- Root of a folding drone arm: holds the arm tube, turns on the body's fork and carries the lock lever. Outdoors; 400 a year.
- Datum: x outboard on the tube's axis, z parallel to the fold pin.
- Fold pin at x 0, y −14, in two bushes of 8 mm outside diameter with 12 x 1 flanges. Fork ears at z −19 and +19.5; fork face at x −11. Fold: 130°.
- Two M4 stop screws at y 14.5, z ±14.5 meet that face and are set from outboard.
- Tube: 30 mm outside, starts at x 7, with a 3 mm hole at x 32 facing −y.
- Lead liner: 14 mm, on the axis, open toward the pin inboard of x −6, where its saddle, 14 mm high, reaches past the pin to y −22.6.
- Lever: 4 mm pivot at (32, 29), cheeks 6.4 apart. Shut, it rests on the socket at y 19.5, from x 43 to 46. Its nose dips to y 18 inboard of x 19. Its spring, 5.9 mm across, stands at x 24 on a seat at y 17.5.
- The lever's catch hooks under a lip at (41.5, 23.2).
- Load: 60 N at x 334, leaning 15° from z; the lever's pivot takes about 120 N along x. Disc springs in the ear at z +19.5 squeeze the block between its bush flanges with 2600 N.

Thrust puts 60 x 0.334 = 20 N m through a short block full of holes, so I mill it from 7075-T6.

The block is 36 mm high. With both bush flanges it fills 38 of the 38.5 mm between the ears. The knuckle is rounded to 7 mm about the pin; it clears the fork's face 11 mm away and leaves 3 mm of metal round the bushes. Under each flange the springs' 2600 N press on 52 mm²: 50 MPa, about a tenth of the alloy's yield strength.

The sleeve runs to x 47, which gives the tube 40 mm of engagement. Its 30.2 mm bore leaves 0.1 mm all round for glue, and a spring pin goes through the tube's hole. The wall is 2.65 mm.

A lug 6 mm thick carries the lever between its cheeks and ends in the lip. The lip is undercut by 20°, so a pull on the lever draws the catch in. The side of the block stops at y 18 to let the lever's nose down. Holes of 4.2 mm behind the stop screws let a key reach them from outboard. Three blind pockets save weight.

The model, in build123d:

```python
"""Arm socket."""

import math
from build123d import *

FOLD_PIN = (0, -14)
KNUCKLE_R = 7
STOP_X = -11
CABLE_BORE = 14.25
SADDLE_X = -6
STOP_SCREWS, STOP_PROUD, STOP_THREAD, STOP_KEY_D = [(14.5, -14.5), (14.5, 14.5)], 0.3, 10, 4.2  # set from outboard, until the lever takes 10 N at its tip to shut
COUNTERBORE_D = 7.5
ROOT_POCKETS = [(0, 12.5), (0, -12.5), (12.5, 0)]
BLOCK_HALF, BLOCK_END, SLEEVE_END, TUBE_START = 18, 15, 47, 7
BUSH_D = 8
LEVER_PIN = (32, 29)
LEVER_PIN_D = 4
RUN, LEAD_IN = 0.03, 0.4  # reamed over size for a pivot or a bonded pin; chamfer of a bore's mouth
LUG_HALF = 3
LUG_R = 4
PAD_HALF = 6
PAD_Y = 19.5
PAD_START = 19
SMALL_R = 1.6
LIP = (41.5, 23.2)
LIP_ANGLE = 20
SPRING_PLAY = 0.3
LEVER_SPRING = {"x": 24, "from": PAD_Y - 2, "outer": 5.9, "wire": 0.9, "coils": 10, "free": 22}  # shuts the lever with 0.2 N m
ROOT_X = STOP_X + STOP_PROUD
TUBE_D = 30
GLUE_GAP = 0.1
CROSS_PIN_D = 3
CROSS_PIN_ROOT = 32
CUT = Mode.SUBTRACT


def sin(degrees):
    return math.sin(math.radians(degrees))


def cos(degrees):
    return math.cos(math.radians(degrees))


def tan(degrees):
    return math.tan(math.radians(degrees))


def rod(diameter, z0, z1, places=((0, 0),), plane=Plane.XY):
    """Round bosses or holes from z0 to z1, at places in a plane."""
    return [(plane * Solid.make_cylinder(diameter / 2, abs(z1 - z0), Plane((x, y, min(z0, z1))))) for x, y in places]


def lead_in(diameter, plane, places=((0, 0),)):
    """Chamfers at the mouths of bores that go into a face against its normal."""
    return [plane * Solid.make_cone(diameter / 2 - 0.1, diameter / 2 + LEAD_IN, LEAD_IN + 0.1, Plane((x, y, -LEAD_IN - 0.1))) for x, y in places]


def spring_pocket(spring, y0, y1):
    return rod(spring["outer"] + SPRING_PLAY, -y0, -y1, [(spring["x"], 0)], Plane.XZ)


(px, py), (lx, ly), (nx, ny) = FOLD_PIN, LEVER_PIN, LIP
with BuildPart() as socket:
    with BuildSketch():
        Polygon((ROOT_X, BLOCK_HALF), (ROOT_X, py + 5), (px - 5, py - 4.9), (px + 2, py - 6.7), (px + 10, -BLOCK_HALF), (BLOCK_END, -BLOCK_HALF), (BLOCK_END, BLOCK_HALF), align=None)
        with Locations(FOLD_PIN):
            Circle(KNUCKLE_R)
    extrude(amount=BLOCK_HALF, both=True)
    with BuildSketch(Plane.YZ.offset(BLOCK_END)) as sleeve:
        Circle(BLOCK_HALF - 0.25)
        Rectangle(PAD_Y, 2 * PAD_HALF, align=(Align.MIN, Align.CENTER))
        fillet([v for v in sleeve.vertices() if 0 < v.X < PAD_Y - 1], 3.1)
    extrude(amount=SLEEVE_END - BLOCK_END)
    with BuildSketch() as lug:
        notch = nx - 5
        Polygon((lx - LUG_R - 3, PAD_Y - 1), (nx, PAD_Y - 1), (nx, PAD_Y), (notch, PAD_Y), (notch, ny + (nx - notch) * tan(LIP_ANGLE)), LIP, (nx, ny + 4.5),
                (lx + LUG_R * cos(57), ly + LUG_R * sin(57)), (lx - LUG_R, ly), (lx - LUG_R, PAD_Y), (lx - LUG_R - 3, PAD_Y), align=None)
        fillet([v for v in lug.vertices() if v.Y < ly and min(abs(v.X - notch), abs(v.X - lx + LUG_R)) < 0.01], SMALL_R)
        with Locations(LEVER_PIN):
            Circle(LUG_R)
    extrude(amount=LUG_HALF, both=True)  # carries the lever, and has the lip for its catch
    with BuildSketch():
        with Locations((PAD_START, BLOCK_HALF)):
            RectangleRounded(20, 20, 3.1, align=(Align.MAX, Align.MIN))
    extrude(amount=BLOCK_HALF, both=True, mode=CUT)  # room for the lever's nose
    add(rod(TUBE_D + 2 * GLUE_GAP, TUBE_START, SLEEVE_END, plane=Plane.YZ) + rod(CABLE_BORE, ROOT_X, TUBE_START, plane=Plane.YZ), mode=CUT)
    with Locations((SADDLE_X, 0, 0)):
        Box(10, 30, CABLE_BORE, align=(Align.MAX, Align.MAX, Align.CENTER), mode=CUT)  # seat of the liner's saddle
    add(rod(BUSH_D, -BLOCK_HALF, BLOCK_HALF, [FOLD_PIN]) + rod(LEVER_PIN_D + RUN, -LUG_HALF, LUG_HALF, [LEVER_PIN]), mode=CUT)
    add(rod(CROSS_PIN_D, 0, BLOCK_HALF, [(CROSS_PIN_ROOT, 0)], Plane.XZ) + spring_pocket(LEVER_SPRING, LEVER_SPRING["from"], ly), mode=CUT)
    add(rod(COUNTERBORE_D, ROOT_X, TUBE_START - 2, ROOT_POCKETS, Plane.YZ), mode=CUT)
    add(rod(4, ROOT_X, BLOCK_END, STOP_SCREWS, Plane.YZ) + rod(STOP_KEY_D, ROOT_X + STOP_THREAD, BLOCK_END, STOP_SCREWS, Plane.YZ), mode=CUT)
    add(lead_in(TUBE_D + 2 * GLUE_GAP, Plane.YZ.offset(SLEEVE_END)) + lead_in(BUSH_D, Plane((*FOLD_PIN, BLOCK_HALF))) + lead_in(BUSH_D, Plane((*FOLD_PIN, -BLOCK_HALF), z_dir=(0, 0, -1))), mode=CUT)

result = socket.part
```
